In a robot's wrist a sleeve carries a mitre gear, and its distance from the casting decides the gear's backlash, which must end between 0.05 and 0.15 mm. A spacer is wanted between the casting's flat face and the sleeve's flange: centred on the shared axis, the sleeve has a 56 mm pilot, a flange 79.9 mm across and four M4 screws on a 68 mm circle, and the flange lies in an 80 mm bore. The gears have 45° cones and a 20° pressure angle, machining scatter asks for anything from 0.6 to 1.4 mm, the place is greasy but still, and 300 wrists a year each take one.

The spacer has to come in many thicknesses but only one outline, so it is laser cut from shim sheet, and one cutting program serves every thickness. Stainless 304 is sold rolled to close thickness and won't rust in store.

Moving the gear along its axis by 0.1 mm changes the backlash by 2 × 0.1 × tan 20° × sin 45° = 0.05 mm. The allowed band is 0.10 mm wide, so steps of 0.1 mm always offer a fit. The nominal piece is 1 mm, in the middle of the range.

The outside is 79 mm, 0.5 mm clear of the bore all round, and supports nearly the whole flange. The 56.2 mm hole slips over the pilot without locating anything. Four 4.5 mm holes let the screws through, so the shim is clamped flat right where they pull. It is tumbled after cutting, since a burr would add to the thickness.

The model, in OpenSCAD:

```openscad
// Neck shim.

$fn = 96;

CLEAR_4 = 4.5;  // clearance hole of an M4 screw
SLEEVE_FLANGE = 80;
NECK_SLEEVE_D = 56;
NECK_PCD = 68;
MESH_SHIM = 1;  // under each mitre gear's sleeve; chosen from 0.6 to 1.4 in steps of 0.1, for 0.05 to 0.15 of backlash with the back cones flush

// outside, pilot, and the screws that pass through
outside = SLEEVE_FLANGE - 1;
pilot = NECK_SLEEVE_D;
screws = 4;

// A bolt circle: count places, the first at the angle start.
module around(pcd, count, start = 0) {
    for (k = [0 : count - 1])
        rotate(start + 360 * k / count)
            translate([pcd / 2, 0])
                children();
}

linear_extrude(height = MESH_SHIM)
    difference() {
        circle(d = outside, $fn = 192);
        circle(r = pilot / 2 + 0.1, $fn = 192);
        around(NECK_PCD, screws, 45)
            circle(d = CLEAR_4);
    }
```
